- One of the two flat sides of a drone's landing leg. 480 a year.
- Datum: x outward from the aircraft's centre, y up from the arm's axis, in the plate's own plane.
- Top: four M4 bolts at x 562 and 626, y ±25, into clamps on a 35 mm arm tube.
- Bottom: an M4 bolt at (790, -593.7) carries a 64 mm round foot, which alone may touch the ground.
- Between: an M3 screw at (732, -458) into a spacer. Two cross braces, 3 mm thick with 16 mm tabs, are glued in at (648.5, -321) and (701, -319), leaning 26.5° and 19.5° from upright.
- The motor's clamp and controller begin at x 649 and hang to about y -35.
- Load: half of an 82 N landing force, upward at the foot.
- Every gram counts; wet grass and grit.

The foot stands 196 mm outside the middle of the clamps, so 41 N a side makes 8 N m there. Spread over four bolts that is about 50 N each plus 10 N direct, or some 5 MPa on the holes in a 3 mm plate. Strength at the bolts is easy, and mass decides the shape.

I rout the plate from 3 mm phenolic laminate and open it into a truss with five windows. Their corners have 3.2 mm radii, which a 6 mm cutter leaves. A 16 mm bridge stays solid between the two lowest windows for the spacer's screw. Two curved slots lie between the clamp bolts.

The outline stays inside x 640 beside the arm, clear of the motor's clamp, then slants out to the foot. It ends about 12 mm below the foot's bolt, well inside the 32 mm radius of the rubber. The brace slots are 3.4 mm wide, which leaves room for glue round a 3 mm tab.

The model, in FreeCAD:

```python
"""Leg plate."""

import math

import FreeCAD as App
import Part
from FreeCAD import Vector

ARM_Z = 626  # arm axes above the floor
PLATE_T = 3
CLEAR_M3 = 3.4
CLEAR_M4 = 4.5
CORNER_R = 3.2  # inside corners left by a 6 mm cutter
CLAMP_BOLT = 25
CLAMP_HOLE = 4.7
LEG_CLAMPS = (562, 626)
FOOT_D = 64
FOOT_AT = (790, FOOT_D / 2 - ARM_Z + 0.3)
SPACER_AT = (732, -458)
LEG_EDGE = [(554, 33, 7), (570, 33, 20), (594, 25, 50), (618, 33, 20), (634, 33, 7), (640, -136, 60),
            (696.5, -296, 4), (700.5, -299, 4), (714.5, -339, 4), (713.5, -344, 4), (805.5, -606, 10), (784.5, -606, 10),
            (655, -346, 4), (650.5, -343, 4), (631.5, -304, 4), (631.5, -298, 4), (554, -142, 40)]
LEG_WINDOWS = [[(566, -38), (589, -38), (612, -134), (567, -134)],
               [(602, -38), (625, -38), (627, -122), (620, -122)],
               [(572, -149), (631, -152), (682, -299), (602, -207)],
               [(626, -256), (697, -336), (737, -450), (722, -450)],
               [(729, -466), (744, -466), (776, -556), (768, -556)]]
LEG_SLOT_W, LEG_SLOT_ENDS, LEG_SLOT_CROWN, LEG_SLOT_HALF = 6, 18, 11, 19
BRACES = ((648.5, -321, 26.5), (701, -319, 19.5))  # middle of each tab, and its rail's slant
BRACE_TAB = 16
SLOT_PLAY = 0.4
UP = Vector(0, 0, PLATE_T)


def outline(corners, radius=0):
    """A face through corners (x, y) or (x, y, radius), rounded at each."""
    points = [Vector(c[0], c[1], 0) for c in corners]
    arcs = []
    for i, corner in enumerate(corners):
        r = corner[2] if len(corner) > 2 else radius
        p = points[i]
        back = (points[i - 1] - p).normalize()
        ahead = (points[(i + 1) % len(points)] - p).normalize()
        half = back.getAngle(ahead) / 2
        inward = (back + ahead).normalize()
        reach = r / math.tan(half)
        arcs.append((p + back * reach, p + inward * (r / math.sin(half) - r), p + ahead * reach))
    edges = []
    for i, arc in enumerate(arcs):
        edges.append(Part.LineSegment(arcs[i - 1][2], arc[0]).toShape())
        edges.append(Part.Arc(*arc).toShape())
    return Part.Face(Part.Wire(edges))


def bowed_slot(middle):
    """The slot bowed towards the x axis, on its +y side."""
    rise = LEG_SLOT_ENDS - LEG_SLOT_CROWN
    bow_r = (LEG_SLOT_HALF**2 + rise**2) / (2 * rise)
    centre = Vector(middle, LEG_SLOT_CROWN + bow_r, 0)
    w = LEG_SLOT_W / 2
    left = Vector(middle - LEG_SLOT_HALF, LEG_SLOT_ENDS, 0)
    right = Vector(middle + LEG_SLOT_HALF, LEG_SLOT_ENDS, 0)
    out_l = (left - centre).normalize() * w
    out_r = (right - centre).normalize() * w
    arcs = [(left + out_l, Vector(middle, LEG_SLOT_CROWN - w, 0), right + out_r),
            (right + out_r, right + Vector(-out_r.y, out_r.x, 0), right - out_r),
            (right - out_r, Vector(middle, LEG_SLOT_CROWN + w, 0), left - out_l),
            (left - out_l, left + Vector(out_l.y, -out_l.x, 0), left + out_l)]
    return Part.Face(Part.Wire([Part.Arc(*arc).toShape() for arc in arcs])).extrude(UP)


def straight_slot(length, width):
    """A slot along x, centred on the origin, with length between its end centres."""
    x, w = length / 2, width / 2
    edges = [Part.LineSegment(Vector(-x, -w, 0), Vector(x, -w, 0)).toShape(),
             Part.Arc(Vector(x, -w, 0), Vector(x + w, 0, 0), Vector(x, w, 0)).toShape(),
             Part.LineSegment(Vector(x, w, 0), Vector(-x, w, 0)).toShape(),
             Part.Arc(Vector(-x, w, 0), Vector(-x - w, 0, 0), Vector(-x, -w, 0)).toShape()]
    return Part.Face(Part.Wire(edges)).extrude(UP)


def hole(x, y, diameter):
    return Part.makeCylinder(diameter / 2, PLATE_T, Vector(x, y, 0))


middle = sum(LEG_CLAMPS) / 2
plate = outline(LEG_EDGE).extrude(UP)

cuts = [outline(window, CORNER_R).extrude(UP) for window in LEG_WINDOWS]
bow = bowed_slot(middle)
cuts += [bow, bow.mirror(Vector(0, 0, 0), Vector(0, 1, 0))]
for x, y, slant in BRACES:
    slot = straight_slot(BRACE_TAB, PLATE_T + SLOT_PLAY)
    slot.Placement = App.Placement(Vector(x, y, 0), App.Rotation(Vector(0, 0, 1), 90 + slant))
    cuts.append(slot)
cuts += [hole(x, y, CLAMP_HOLE) for x in LEG_CLAMPS for y in (-CLAMP_BOLT, CLAMP_BOLT)]
cuts.append(hole(*FOOT_AT, CLEAR_M4))
cuts.append(hole(*SPACER_AT, CLEAR_M3))

result = plate.cut(cuts)
Part.show(result)
```
